The turning stop inside a robot's foot needs greasing, and its buffers need renewing, without dismantling the arm. We want the left half of a conical cover round it that comes off sideways.

Take z from the foot's mounting plane and angles from straight ahead. The casting offers M6 threads at z = 106, at 22.5°, 67.5°, 112.5° and 157.5°, on lands that follow a cone of radius 447.7 at z = 90, leaning in 9°. A rotating disc passes overhead with its underside at z = 327. At the rear a cable tunnel, about 200 mm wide and 192 high, passes through the cover. The other half meets this one at 0° and 180°; straps behind the seams have M6 threads 2° from each, at z = 307.

It carries no load but knocks, and sees wood dust and spray. We need 400 a year.

Only a light shell is needed, so it is 2 mm DC01 sheet, cut flat by laser, rolled to a cone and painted. Deep drawing would need a large tool for 400 pieces.

The half runs from z = 90 to 321, which leaves 6 mm under the rotating disc. Its ends stop 0.1° short of the seams, so that two halves never jam. Below z = 194 the rear end stops 14° early. That leaves the tunnel 2 mm above and several millimetres at the side, and the sheet can be drawn off without touching the cables.

Four 7 mm holes take M6 screws into the casting. Two more, near the upper corners, take the straps, because the sheet has no land behind it there and the seam would gape. The 1 mm of play in each hole absorbs the spread of rolling.

CAD program (build123d, mm):

```python
"""Left drum half."""

import math
from collections import namedtuple
from build123d import *

PITCH = {4: 0.7, 5: 0.8, 6: 1, 8: 1.25, 10: 1.5, 12: 1.75, 16: 2, 20: 2.5, 24: 3}
LEAD_IN = 0.8
CENTRE = [(0, 0)]


def radial(plane, r, angle, z=0, lean=0):
    """A plane that faces outward from the axis of `plane`, at radius r and height z; its first axis runs against that axis."""
    return Plane(plane.location * Rot(0, 0, angle) * Pos(r, 0, z) * Rot(0, 90 - lean, 0))


def polar(r, angle, about=(0, 0)):
    return about[0] + r * math.cos(math.radians(angle)), about[1] + r * math.sin(math.radians(angle))


def rod(plane, d, z0, z1, d1=None):
    """A cylinder, or a cone that ends at d1, along the plane's normal."""
    if d1 is None:
        return Solid.make_cylinder(d / 2, z1 - z0, plane.offset(z0))
    return Solid.make_cone(d / 2, d1 / 2, z1 - z0, plane.offset(z0))


def spun(profile, plane=Plane.XY, blend=0):
    """An (r, z) outline revolved about the plane's normal, its corners rounded by `blend`."""
    face = Face(Wire.make_polygon([(r, 0, z) for r, z in profile]))
    if blend:
        face = face.fillet_2d(blend, [v for v in face.vertices() if v.X > 0.1])
    return plane * Solid.revolve(face, 360, Axis.Z)


def rounded_rectangle(w, h, r):
    """With r half of the lesser side, a slot."""
    centres = [(i * (w / 2 - r), j * (h / 2 - r)) for i, j in ((1, 1), (-1, 1), (-1, -1), (1, -1))]
    arcs = [Edge.make_three_point_arc(*(polar(r, 90 * k + a, centre) for a in (0, 45, 90))) for k, centre in enumerate(centres)]
    return Wire(arcs + [Edge.make_line(a @ 1, b @ 0) for a, b in zip(arcs, arcs[1:] + arcs[:1]) if (a @ 1 - b @ 0).length > 1e-6])


Cut = namedtuple("Cut", "kind name plane spots size depth above inner", defaults=(0, 0))


def pocket(name, plane, d, depth, inner=0, above=0, spots=CENTRE):
    return Cut("pocket", name, plane, spots, d, depth, above, inner)


def tapped(name, plane, spots, m, depth, pitch=0):
    return Cut("tap", name, plane, spots, m, depth, 0, pitch or PITCH[m])


def pilot_hole(cut):
    """Diameter and full depth of the drill that goes before a tap or a reamer."""
    if cut.kind == "tap":
        return round(cut.size - cut.inner + 0.01, 1), cut.depth + 2 * cut.inner
    return (cut.size - 0.15, cut.depth + 1) if cut.kind == "ream" else (cut.size, cut.depth)


def cutter(cut):
    """What one feature takes away, at the origin."""
    top = cut.above + 0.2
    if cut.kind == "flat":
        return Solid.extrude(Face(rounded_rectangle(*cut.size, cut.inner)), (0, 0, top))
    r = cut.size / 2
    if cut.kind == "groove":
        return rod(Plane.XY, cut.size, -cut.depth, 0)
    wall = [(r + LEAD_IN + top, top), (r, -LEAD_IN)] if cut.kind == "seat" else [(r, top)]
    if cut.kind in ("drill", "tap", "ream"):
        d, deep = pilot_hole(cut)
        step = [(r, -cut.depth), (d / 2, -cut.depth)] if cut.kind != "drill" else []
        point = cut.kind == "drill" and cut.inner or 140
        return spun([(0, top), *wall, *step, (d / 2, -deep), (0, -deep - d / 2 / math.tan(math.radians(point / 2)))])
    return spun([(0, top), *wall, (r, -cut.depth), (0, -cut.depth)])


def machine(cuts):
    """Takes the features, one after another, from the part being built."""
    for cut in cuts:
        tool = cutter(cut)
        add([cut.plane.location * Pos(*spot) * tool for spot in cut.spots], mode=Mode.SUBTRACT)


DRUM_Z, DRUM_TOP, DRUM_R, DRUM_LEAN, DRUM_T, DRUM_PLAY = 90, 321, 448, 9, 2, 0.3
DRUM_SCREW_Z, DRUM_SCREW_ANGLES = 106, [22.5 + 45 * k for k in range(8)]
TUNNEL_TOP = 192


def drum_r(z):
    """The drum's inside radius."""
    return DRUM_R - (z - DRUM_Z) * math.tan(math.radians(DRUM_LEAN))


def on_drum(angle, z, out=0):
    """A plane that faces outward, so far outside the drum's inner face."""
    return radial(Plane.XY, drum_r(z), angle, z, DRUM_LEAN).offset(out)


def hole(name, plane, spots, d, t):
    return pocket(name, plane, d, t + 0.2, spots=spots)


BUTTON_HOLE = 7
Cone = namedtuple("Cone", "out t bands cuts")  # its inner face's distance from the drum's; bands: lowest and highest z, first and last angle
SEAM, NOTCH_ANGLE, NOTCH_Z, STRAP_T, STRAP_Z, STRAP_SCREW = 0.1, 14, TUNNEL_TOP + 2, 4, 307, 2


def drum_half(start):
    first, last = start + SEAM, start + 180 - SEAM
    skirt = (180 + NOTCH_ANGLE, last) if start else (first, 180 - NOTCH_ANGLE)
    spots = [(a, DRUM_SCREW_Z) for a in DRUM_SCREW_ANGLES if first < a < last] + [(start + STRAP_SCREW, STRAP_Z), (start + 180 - STRAP_SCREW, STRAP_Z)]
    return Cone(0, DRUM_T, [(DRUM_Z, NOTCH_Z, *skirt), (NOTCH_Z, DRUM_TOP, first, last)], [hole("screw", on_drum(a, z, DRUM_T), CENTRE, BUTTON_HOLE, DRUM_T) for a, z in spots])


CONES = {"Left drum half": drum_half(0), "Right drum half": drum_half(180),
         "Drum strap": Cone(-STRAP_T - DRUM_PLAY, STRAP_T, [(STRAP_Z - 12, STRAP_Z + 12, -2 * STRAP_SCREW, 2 * STRAP_SCREW)],
                            [tapped("screw", on_drum(side * STRAP_SCREW, STRAP_Z, -DRUM_PLAY), CENTRE, 6, STRAP_T + 3) for side in (1, -1)])}
name = "Left drum half"

c = CONES[name]
with BuildPart() as piece:
    for low, high, first, last in c.bands:
        corners = [on_drum(first, z, c.out + t).origin for z, t in ((low, 0), (low, c.t), (high, c.t), (high, 0))]
        sweep(Face(Wire.make_polygon(corners)), Edge.make_three_point_arc(*(on_drum(a, low, c.out).origin for a in (first, (first + last) / 2, last))))
    machine(c.cuts)

result = piece.part
```
